The red corner strips of our stacker each have two long upright openings, one above the other. They need a closed floor behind them, so that they read as recesses and hide what lies inside. There is a strip on each side of the truck, so 240 strips a year.

The strip is flat there, 1.5 mm sheet steel. Both openings are 34 mm wide on one centre line. Measured from the floor, they run from 444 to 691 and from 772 to 1,020. Behind the strip's rear face there are 25 mm of room before the brackets that hold the covers. Towards the side cover an arm of the upper bracket comes closer: it leaves 24 mm at 20 from the centre line, and 10 at 35. Across, the flat leaves 35 mm either side of the centre line.

It carries nothing but a push from a hand, and it is seen from outside, so it must take the same red finish as the strip.

One long floor behind both openings is simpler than two boxes, and the strip's own metal between them hides that it runs through. I make it a U with a flap at its foot, in 1.5 mm DC01, the same sheet as the strip, so the two weld and coat alike.

Its walls are 588 mm long, 6 beyond the openings at top and bottom, and the flap's bend adds 3 at the foot. Outside it is 40 wide. The walls' inner faces then stand 1.5 mm behind the edges of the opening, so they don't show if the strip is welded on a little off centre.

The depth is 15 mm, which leaves nearly 8 to the brackets, where the rounded corner passes the upper one's arm. The top end stays open: its gap lies behind the strip, and nobody who stands looks up into it.

The foot is closed, because an open one doesn't hide the inside. Without a flap the floor ends 6 mm below the opening and lies 13.5 behind the strip, so whoever looks down at more than 24 degrees sees past it. From 1 m away, with the eyes at 1,600, the view drops 13.5 x 1,156 / 1,000 = 15.6 mm on its way to the floor. So the floor has a flap at its foot, 34 wide and folded up to stand 14 high, which leaves 1 to the strip's back. The flap's inner face lies 7.5 below the opening, so only a view steeper than 82 degrees slips through that gap, and for that the same eyes must come within 1,156 / 7.5 = 154 mm of the strip. A slit of 2 stays in the corner at each end of the flap, and drains the rinse water before coating.

Two bends with an inner radius of 1.5 make the U, and a third makes the flap. The section is symmetrical, so one piece fits both sides. It is welded to the strip's back and powder-coated with it.

The model, in build123d:

```python
"""Strip pocket. The floor of both recesses.

y is the height above the floor that the truck stands on; the strip's rear face is z = 0, and +z points out of the truck.
"""

import math
from build123d import *

Z = Vector(0, 0, 1)


def xz(y):
    return Plane.XZ.offset(-y)


SKIN = 1.5  # red covers
RECESSES = ((444, 691), (772, 1020))
RECESS_W = 34
RECESS_DEEP = 15


def corner_edges(points, closed):
    """Lines through (u, v) or (u, v, radius), with an arc at each corner that has a radius."""
    at = [Vector(p[0], p[1]) for p in points]
    corners = []
    for k, p in enumerate(points):
        if len(p) < 3 or not p[2]:
            corners.append([at[k]])
            continue
        back, on = (at[k - 1] - at[k]).normalized(), (at[(k + 1) % len(at)] - at[k]).normalized()
        half = math.acos(back.dot(on)) / 2
        reach = p[2] / math.tan(half)
        corners.append([at[k] + back * reach, at[k] + (back + on).normalized() * (p[2] / math.sin(half) - p[2]), at[k] + on * reach])
    edges = []
    for k, corner in enumerate(corners):
        if len(corner) == 3:
            edges.append(Edge.make_three_point_arc(*corner))
        following = corners[(k + 1) % len(corners)][0]
        if (closed or k + 1 < len(corners)) and (following - corner[-1]).length > 1e-4:
            edges.append(Edge.make_line(corner[-1], following))
    return edges


def outline(plane, points):
    area = sum(a[0] * b[1] - a[1] * b[0] for a, b in zip(points, [*points[1:], points[0]]))
    return Face(Wire(corner_edges(points if area > 0 else points[::-1], True))).moved(Location(plane))


def folded(plane, points, t, r):
    """Section of a bent sheet: points follow one skin, the metal lies to their left, r is the inner radius."""
    at = [Vector(p) for p in points]
    ways = [(b - a).normalized() for a, b in zip(at, at[1:])]
    skin, other = [], []
    for k, p in enumerate(at):
        before, after = ways[max(k - 1, 0)], ways[min(k, len(ways) - 1)]
        q = p + Z.cross(before + after) * (t / (1 + before.dot(after)))
        radii = (0, 0) if before is after else (r + t, r) if before.cross(after).Z > 0 else (r, r + t)
        skin.append((p.X, p.Y, radii[0]))
        other.append((q.X, q.Y, radii[1]))
    return outline(plane, skin + other[::-1])


half = RECESS_W / 2 + 3
flat = half - 2 * SKIN  # half of the floor's width between its bends
foot = RECESSES[0][0] - 6 - 2 * SKIN  # the flap's bend begins where the walls end
with BuildPart() as part:
    extrude(folded(xz(RECESSES[1][1] + 6), [(-half, 0), (-half, -RECESS_DEEP), (half, -RECESS_DEEP), (half, 0)], SKIN, SKIN), RECESSES[1][1] - RECESSES[0][0] + 12)
    # the flap hides the inside from above, and ends 1 short of the strip
    extrude(folded(Plane.YZ.offset(-flat), [(foot, -1), (foot, -RECESS_DEEP), (RECESSES[0][0], -RECESS_DEEP)], SKIN, SKIN), 2 * flat, dir=Vector(1, 0, 0))

result = part.part
```
